- Closes an opening in the sheet cover of a robot head, so that the user can look in while fingers and dirt stay out. 50 a year.
- Datum: centre of the opening, seen from outside. The opening is 80 mm wide and 62 mm high.
- The pane sits against the cover's inner face.
- Inside, a motor plate's edge comes within 2.5 mm of that face.
- The head's cap lies 38 mm above the centre; its side walls stand 51 mm to each side.
- A 7 mm cable enters through the pane, 34 mm to the right and 24 mm up.
- No load but a finger's push. The head moves at up to 500 mm/s with 4 m/s².

There are only 2.5 mm behind the cover, so the pane is 2 mm acrylic, tinted black, which shows the inside without putting it on display. Screw heads or a frame would not fit in the remaining 0.5 mm. The pane is held by adhesive on its border.

That border sets the outline. At 96 x 76 mm the pane overlaps the opening by 8 mm at the sides and below. Above it is 6 mm, since the cap leaves only 7 mm. The corners have a 3 mm radius.

The cable's hole is 11 mm across, 2 mm clear all round, and lies wholly inside the opening, so the cover needs no notch. Left open, the ring round the cable would stop fingers but not dirt. So once the cable is in, this ring is filled with neutral-cure silicone, 2 mm wide and as deep as the pane. To draw the cable out again, the silicone is cut away, and afterwards renewed. The model is of the pane alone, without the filling.

A laser cuts outline and hole in one pass and leaves an acrylic edge that needs no further finish.

The model, in build123d:

```python
"""Head window. The opening's centre is at x = 0, z = 484, and the cover's inner face at y = -101.5; z is up, and -y points out of the head."""

from build123d import *

CUT = Mode.SUBTRACT


def pair(half, middle=0):
    return middle - half, middle + half


SHEET = 1.5
HEAD_REAR = -103
WINDOW_W, WINDOW_Z, WINDOW_HOLE = 80, (453, 515), (34, 508)


def prism(outline, zs, r=0, on=Location(), mode=Mode.ADD):
    plane = Plane(on)
    with BuildSketch(plane.offset(min(zs))) as section:
        Polygon(*outline, align=None)
        if r:
            fillet(section.vertices(), r)
    extrude(section.sketch, abs(zs[1] - zs[0]), dir=plane.z_dir, mode=mode)


def block(xs, ys, zs, r=0, on=Location(), mode=Mode.ADD):
    prism([(xs[0], ys[0]), (xs[1], ys[0]), (xs[1], ys[1]), (xs[0], ys[1])], zs, r, on, mode)


def rod(d, zs, *places, mode=Mode.ADD):
    with Locations(*[place * Pos(0, 0, sum(zs) / 2) for place in places or [Location()]]):
        Cylinder(d / 2, abs(zs[1] - zs[0]), mode=mode)


def bore(d, zs, *places):
    rod(d, zs, *places, mode=CUT)


ALONG_Y = Location(Plane.XZ)

depth = (-HEAD_REAR - SHEET - 2, -HEAD_REAR - SHEET)
with BuildPart() as p:
    block(pair(WINDOW_W / 2 + 8), (WINDOW_Z[0] - 8, WINDOW_Z[1] + 6), depth, 3, ALONG_Y)
    bore(11, depth, ALONG_Y * Pos(WINDOW_HOLE))  # filled with silicone round the 7 mm cable, once that is in

result = p.part
```
